A toy quadcopter's battery slides in from the tail as a closed case that a child changes by hand. Design the case's lower part, 200,000 a year.

Heights are from the floor, y rearward from the craft's middle. It holds a pouch cell, 20 x 35 x 7.5 mm, up to 20.5 wide and swelling by 0.6, and a 6 x 3 plug. The plug stands 3.4 out of the front, its top at 20.7, and is grooved to a 4.6 neck for a wall 1.1 thick. A 1 mm lid closes the case at 20.7.

The bay is 23.3 wide, its lower corners cut off by 1.2. Runners at x ±5 carry the case at 11.5, and a wall stops it at y -21.3. On each side, keepers face forward at y 29, x 11.65, up to height 19.3. The craft's tail ends at y 32. The loaded case, 15 g, must stay in through a 1 m fall.

The case needs stiff walls and springs that bend many times, so it is moulded in PC-ABS, which is tougher than plain ABS.

The pocket is 20.6 to 20.8 wide and 8.2 deep, enough for the widest cell, its tape and its swelling. Side walls of 1.05 bring the outside to 22.9, or 0.2 of play a side. The front edges have 1 mm lead-ins, and a slot in the front wall takes the plug's neck.

Two spring arms, 1.2 thick, run back from the rear corners. Their barbs overlap the keepers by 0.5 and have square backs, so a fall cannot cam them out. Snapping in strains the root by 1.5 x 1.2 x 0.5/7.7² = 1.5%. That leaves nothing for a notch, so the inside corners between the arms and the case's rear face have a radius of 0.5: sharp ones would raise the strain there above 1.5%, and the springs might crack with use. A narrow tail between the arms stops a hard pinch after about 1.5 mm. The finger pads reach y 39, 7 mm behind the craft, each with a 0.9 ridge to pull on.

CAD program (FreeCAD, mm):

```python
"""Battery tray."""

import math

import FreeCAD as App
import Part
from FreeCAD import Vector

WALL = 1.1
SLIP = 0.1
DRAFT = 0.6
ROOT_R = 0.5
CELL_L = 35
CASE_W, CASE_Z, CASE_Y, CASE_CHAMFER, CASE_TAIL_W, CASE_END = 22.9, (11.5, 21.7), (-21.3, 20.3), 1.2, 17.3, 32.4
CASE_WALL = 1.05
CASE_FLOOR = 1
CASE_LEAD_IN = 1
LID_Z = CASE_Z[1] - CASE_FLOOR
CATCH_Y = 28.5
CATCH_END = 39
CATCH_Z = (13, 20.4)
CATCH_BARB = 0.75
CATCH_THICK = 1.2
CATCH_BARB_HIGH = 3.4
GRIP_Y, GRIP_Z, GRIP_PAD, GRIP_RIDGE = 33, 18.5, 1, 0.9  # a finger's pad, with a ridge to pull on
PLUG_H = 3
PLUG_NECK = 4.6


def polygon(points, z):
    corners = [Vector(x, y, z) for x, y in points]
    return Part.makePolygon(corners + corners[:1])


def rectangle(x, y1, y2, z):
    return polygon([(-x, y1), (x, y1), (x, y2), (-x, y2)], z)


def drafted(outline, height):
    """Solid from the outline down, narrowing by the draft."""
    bottom = outline.makeOffset2D(-height * math.tan(math.radians(DRAFT)), join=2)
    bottom = bottom.translated(Vector(0, 0, -height))
    return Part.makeLoft([outline, bottom], True, True)


def long_bottom_edges(shape, z):
    return [e for e in shape.Edges if e.Length > CELL_L and abs(e.CenterOfMass.z - z) < 0.01]


def edges_below_lid(face):
    return [e for e in face.Edges if e.CenterOfMass.z < LID_Z - 0.01]


def front_face(shape):
    return min(shape.Faces, key=lambda f: f.CenterOfMass.y)


def rear_face(shape):
    return max(shape.Faces, key=lambda f: f.CenterOfMass.y)


(front, rear), floor, half = CASE_Y, CASE_Z[0], CASE_W / 2
tail = CASE_TAIL_W / 2
tray = drafted(polygon([(half, front), (half, rear), (tail, rear), (tail, CASE_END), (-tail, CASE_END), (-tail, rear), (-half, rear), (-half, front)], LID_Z), LID_Z - floor)
tray = tray.makeChamfer(CASE_CHAMFER, long_bottom_edges(tray, floor))
tray = tray.makeChamfer(CASE_LEAD_IN, edges_below_lid(front_face(tray)))

pocket_floor = floor + CASE_FLOOR
pocket = drafted(rectangle(half - CASE_WALL, front + WALL, rear - WALL, LID_Z), LID_Z - pocket_floor)
pocket = pocket.makeChamfer(CASE_CHAMFER - 0.5, long_bottom_edges(pocket, pocket_floor))
pocket = pocket.makeChamfer(CASE_LEAD_IN - 0.6, edges_below_lid(front_face(pocket)))
pocket = pocket.makeFillet(ROOT_R, edges_below_lid(rear_face(pocket)))
tray = tray.cut(pocket)

tail_pocket = drafted(rectangle(tail - WALL, rear, CASE_END - WALL, LID_Z), LID_Z - pocket_floor)
tail_pocket = tail_pocket.makeFillet(ROOT_R, edges_below_lid(tail_pocket))
tray = tray.cut(tail_pocket)

neck_w = PLUG_NECK + 2 * SLIP
tray = tray.cut(Part.makeBox(neck_w, 3 * WALL, PLUG_H, Vector(-neck_w / 2, front - 1.5 * WALL, LID_Z - PLUG_H)))

# catches: a spring arm, a barb with its ramp ahead, and a finger pad; a hard pinch ends on the tray's tail
outer, inner = half - 0.05, half - 0.05 - CATCH_THICK
pad, ridge = outer + GRIP_PAD, outer + GRIP_PAD + GRIP_RIDGE
foot = inner - 2 * ROOT_R  # sunk in the rear wall, it carries the radius at the arm's root
root_y = rear - 0.02
arm_points = [(inner - ROOT_R, root_y), (foot, root_y), (foot, rear - 0.5), (outer, rear - 0.5), (outer, GRIP_Y), (inner, GRIP_Y), (inner, root_y + ROOT_R)]
arm_corners = [Vector(x, y, CATCH_Z[1]) for x, y in arm_points]
bulge = ROOT_R * (1 - math.sqrt(0.5))
root_arc = Part.Arc(arm_corners[-1], Vector(inner - bulge, root_y + bulge, CATCH_Z[1]), arm_corners[0])
arm = Part.Wire(Part.makePolygon(arm_corners).Edges + [root_arc.toShape()])
barb = polygon([(outer - 0.4, CATCH_Y - 4), (outer + CATCH_BARB, CATCH_Y - 0.5), (outer + CATCH_BARB, CATCH_Y), (outer - 0.4, CATCH_Y)], CATCH_Z[1])
grip = polygon([(inner + 0.1, GRIP_Y - 1), (outer - 0.1, GRIP_Y - 1), (pad, GRIP_Y + 1), (pad, CATCH_END - 1.6), (ridge, CATCH_END - 1.2), (ridge, CATCH_END - 0.4), (ridge - 0.4, CATCH_END),
                (outer, CATCH_END), (inner + 0.1, CATCH_END - 4)], GRIP_Z)
for outline, height in ((arm, CATCH_Z[1] - CATCH_Z[0]), (barb, CATCH_BARB_HIGH), (grip, GRIP_Z - CATCH_Z[0])):
    piece = drafted(outline, height)
    tray = tray.fuse(piece)
    tray = tray.fuse(piece.mirror(Vector(0, 0, 0), Vector(1, 0, 0)))

result = tray.removeSplitter()
Part.show(result)
```
